A coil spring loads the slipper clutch of a small robot. Your part holds the spring's outer end and so sets the clutch: 410 N, repeatable from one robot to the next, with nothing for the assembler to adjust.

Datum: the outer face of the clutch plate, where the spring starts. The spring is 16 mm outside, of 2.8 mm wire, 22.5 mm long when free, with a rate of 91 N/mm. The shaft ends 1 mm beyond the datum. It is 6 mm across, with an M3 thread 7.5 mm deep in its end. Everything turns together.

A fixed cover surrounds the spring with a 19 mm bore, closed 23 mm from the datum; any screw head must fit in there too. Dry and warm inside, 25 a year.

For 410 N the spring must be shortened by 410 / 91 = 4.5 mm, to 18 mm. A hard stop fixes that better than an adjusting nut: the collar is screwed tight against the shaft's end, and its own length does the setting. An error of 0.1 mm changes the force by only 9 N.

The shaft ends 1 mm out, so a 17 mm sleeve puts the flange's inner face at 18 mm. The sleeve is 10 mm across and guides the spring, whose inside is 10.4 mm. The flange is 16 mm across, which leaves 1.5 mm to the cover all round, and 2 mm thick. Under the spring it bends with about 31 MPa, which 6061-T6 carries easily.

A 3.2 mm bore passes an M3 x 25 button-head screw, which reaches 6 mm into the shaft. The collar ends 20 mm from the datum, which leaves 3 mm to the cover's closed end: the button head, 1.65 mm high, clears it by 1.35 mm, but a cap head, 3 mm high, would rub. The piece is turned, drilled and parted off.

The part in OpenSCAD (millimetres):

```openscad
// Spring collar. Screwed hard on to the input shaft's end: its length sets the clutch.
//
// z = 0 is the shaft's end, 1 mm beyond the clutch plate's outer face, and z runs outward.

$fn = 96;

SPUR_W = 10;
SLIPPER_FROM = 18.5;
SLIPPER_HUB_T = 4.5;
SLIPPER_PLATE_T = 4;
PAD_T = 2;
CLUTCH_OD = 16;
CLUTCH_WIRE = 2.8;
CLUTCH_FITTED = 18;
COLLAR_T = 2;
SPUR_FROM = SLIPPER_FROM + SLIPPER_HUB_T + PAD_T;

SLIPPER_TO = SPUR_FROM + SPUR_W + PAD_T + SLIPPER_PLATE_T;
INPUT_END = SLIPPER_TO + 1;
COLLAR_END = SLIPPER_TO + CLUTCH_FITTED + COLLAR_T;

guide = CLUTCH_OD / 2 - CLUTCH_WIRE - 0.2;
length = COLLAR_END - INPUT_END;

// Revolves points [radius, z] about z.
module turned(profile) {
    rotate_extrude()
        polygon(profile);
}

module collar() {
    turned([
        [1.6, 0],
        [guide - 0.5, 0],
        [guide, 0.5],
        [guide, length - COLLAR_T],
        [CLUTCH_OD / 2, length - COLLAR_T],
        [CLUTCH_OD / 2, length],
        [1.6, length]
    ]);
}

collar();
```
